Two cameras look out through the front of a small box on a picking robot. The part wanted here closes that front.

- Box end: 144 × 102 mm with 5 mm corners, and M4 threads at ±65.5 and ±44.5 mm from its centre.
- Lens barrels, seen from the front, x to the right and y up: 36 mm diameter at (−18, −15) and 27 mm at (25, 14). Both end 4 mm in front of the box's end face.
- The lenses must be safe from a knock by a flat object, and must not touch the part.
- M4 × 12 cap screws; their heads may not stand out in front.
- No bright surface near the lenses.
- 400 a year, for dry halls.

The lenses stand 4 mm out of the box, so a plate 8 mm thick puts its front another 4 mm ahead of them, and a flat object meets the plate first. The openings are 37 and 28 mm, which leaves 0.5 mm round each barrel, and 19 mm of metal stays between them.

I mill it from 6061-T6 and anodise it black against reflections. At 400 a year a die would be hard to repay for so plain a plate.

The screws sit close to the corners, so their seats are notches open to the corner, which a cutter can enter from outside. They are 4.5 mm deep: the 4 mm heads end 0.5 mm below the front, on 3.5 mm of metal. That leaves 8.5 mm of each screw for the box. The front edge has a 1 mm chamfer, the openings 0.5 mm.

The model, in CadQuery:

```python
"""Camera lid."""

import cadquery as cq

CLEAR = {3: 3.4, 4: 4.5, 5: 5.5, 6: 6.6, 8: 9}
BOX = (144, 102, 5)
BOX_BOLTS = (131, 89)
LID_T, LID_NOTCH = 8, (5.5, 4.5)
CAMERAS = [(-18, -15, 44, 37, 30), (25, 14, 29, 28, 20)]  # x, y, body, opening, screw spacing


def lid_notches():
    """The seats of the corner screws, open to the corners."""
    side = 16 + LID_NOTCH[0]
    shift = 16 - LID_NOTCH[0]
    return (
        cq.Workplane("XY", origin=(0, 0, LID_T - LID_NOTCH[1]))
        .rarray(BOX_BOLTS[0] + shift, BOX_BOLTS[1] + shift, 2, 2)
        .rect(side, side)
        .extrude(LID_T)
        .edges("|Z")
        .fillet(LID_NOTCH[0])
    )


lid = (
    cq.Workplane("XY")
    .rect(BOX[0], BOX[1])
    .extrude(LID_T)
    .edges("|Z")
    .fillet(BOX[2])
    .faces(">Z")
    .edges()
    .chamfer(1)
    .cut(lid_notches())
    .faces(">Z")
    .workplane(origin=(0, 0, 0))
    .rarray(*BOX_BOLTS, 2, 2)
    .hole(CLEAR[4])
)
for x, y, _, opening, _ in CAMERAS:
    lid = (
        lid.faces(">Z")
        .workplane(origin=(0, 0, 0))
        .pushPoints([(x, y)])
        .cskHole(opening, opening + 1, 90)
    )

result = lid
```
